This is the shin of an above-knee prosthesis: a straight member between ankle fitting and knee.

Take the ankle fitting's shoulder as zero. The lower end stands on it and is bonded over a 55 mm long spigot, which has a 1 mm root radius. We turn the spigot to suit your bore, 0.2 mm smaller for the adhesive. The upper end meets the knee's stop face at 282 mm and is gripped over its last 42 mm by a split clamp of 34.04 mm bore. A spring housing, 20 mm in diameter, hangs 40.5 mm down into that end and needs air round it.

At push-off the leg carries 1,470 N and a bending moment of 170 N·m at the lower end, which falls toward the knee. Count on three million such steps, in rain and fresh water. Mass matters, because the wearer swings it. Yearly need: 3,000.

The clamp fixes the outside at 34 mm, so the wall has to carry the bending. With 2.5 mm the section modulus is 1,816 mm³, and 170 N·m gives 94 MPa. A 1.5 mm wall would work at 143 MPa, which leaves too little reserve over three million steps.

Aluminium 7075-T6 has the strength, and the piece weighs about 200 g. The 29 mm bore leaves 4.5 mm all round the spring housing.

Drawn tube already has the right section, so it is only sawn, faced to 282 mm and chamfered. Ordinary drawn tube may be 0.1 mm over size, though, and would then jam in the 34.04 mm clamp, so it must be ordered with an outside of 34 mm +0/−0.1, anodising included. Outside, both ends have a 0.4 mm lead-in for the clamp. Inside, the lower end is relieved by 0.7 mm over 1 mm of length, to make room for the spigot's root radius. Anodising protects it from water.

CAD program (CadQuery, mm):

```python
"""Tube."""

import cadquery as cq

KNEE_Z = 500
LEAD = 0.4  # lead-in chamfer
TUBE_D = 34
TUBE_WALL = 2.5
TUBE_FOOT_Z = 98
TUBE_TOP_Z = -120
SPIGOT_ROOT = 1
TUBE_L = KNEE_Z + TUBE_TOP_Z - TUBE_FOOT_Z

r, inner = TUBE_D / 2, TUBE_D / 2 - TUBE_WALL

# The half section (radius, z) of a turned piece.
tube = (
    cq.Workplane("XZ")
    .polyline(
        [
            (inner, SPIGOT_ROOT),
            (inner + 0.7, 0),
            (r - LEAD, 0),
            (r, LEAD),
            (r, TUBE_L - LEAD),
            (r - LEAD, TUBE_L),
            (inner, TUBE_L),
        ]
    )
    .close()
    .revolve(360, (0, 0), (0, 1))
)

result = tube
```
